Sixty a year are needed of a beam that supports the load deck of a field robot from below, between its edges. Measured from the beam's middle at the deck's underside, it rests at each end in a notch, cut to suit, in an upright plate 12 mm thick whose inner face is 242 mm away; a rail runs behind the plate, at 254 mm. The deck is screwed down onto it from above with M4 screws 150 mm to each side, which reach 11 mm below the deck's underside. Cables cross 36 mm below the deck, and the battery, which lifts out beside the beam, comes within 24 mm of its centre line. In the worst case the whole payload of 1,000 N stands on the middle of one beam. It sits inside the body, out of the rain.

Standing a flat bar on edge gives good stiffness for its weight and leaves the battery's way free. With 1,000 N in the middle of a 494 mm span, the bending moment is 1,000 × 494 / 4 = 123 Nm. A bar 10 mm wide and 30 mm high has a section modulus of 1,500 mm³, so it bears 82 MPa and sags about 1.6 mm. 6061-T6 yields at some 240 MPa, which leaves room for jolts.

The height of 30 mm keeps 6 mm above the cables, and the width leaves 19 mm beside the battery.

At 504 mm long, the beam reaches 10 mm into each 12 mm plate and stays 2 mm clear of the rails. It drops into its notches from above and needs no screws there, since the deck holds it down.

The bar is stock, sawn to length. Its only features are two blind M4 holes with 13 mm of thread, 2 mm more than the screws reach.

CAD program (FreeCAD, mm):

```python
"""Deck beam. The origin is the middle of the bar, 15 mm below the deck's underside."""

import FreeCAD as App
import Part
from FreeCAD import Vector

PITCH = {3: 0.5, 4: 0.7, 5: 0.8, 6: 1, 8: 1.25, 10: 1.5, 16: 2}
TAP_DRILL = {3: 2.5, 4: 3.3, 5: 4.2, 6: 5, 8: 6.8, 10: 8.5, 16: 14}
TRAY_X = 257
WALL_T = 2
TRAY_PLAY = 1
PAD_X = TRAY_X - WALL_T - TRAY_PLAY
RAIL_W = 10
DECK_THREAD = 13
BEAM_H = 30
DECK_BEAM_X = (-150, 150)


def turned(profile, origin):
    """Revolves (radius, height) points about the vertical through origin."""
    points = [origin + Vector(r, 0, z) for r, z in profile]
    face = Part.Face(Part.makePolygon(points + points[:1]))
    return face.revolve(origin, Vector(0, 0, 1), 360)


def drilled_depth(m, thread):
    return thread + 3 * PITCH[m]


def tapped(points, m, thread):
    """Blind tapped holes going down from the points, with the tap drill's run-out."""
    core, deep = TAP_DRILL[m] / 2, drilled_depth(m, thread)
    profile = [(0, 0), (m / 2, 0), (m / 2, -thread), (core, -thread), (core, -deep), (0, -deep - 0.6 * core)]
    return [turned(profile, point) for point in points]


def rail(half_length, height, down):
    """Flat bar along Y with blind M4 threads from above"""
    bar = Part.makeBox(RAIL_W, 2 * half_length, height, Vector(-RAIL_W / 2, -half_length, -height / 2))
    return bar.cut(tapped([Vector(0, y, height / 2) for y in down], 4, DECK_THREAD))


DECK_BEAM = (PAD_X - 2, BEAM_H, DECK_BEAM_X)

result = rail(*DECK_BEAM)
Part.show(result)
```
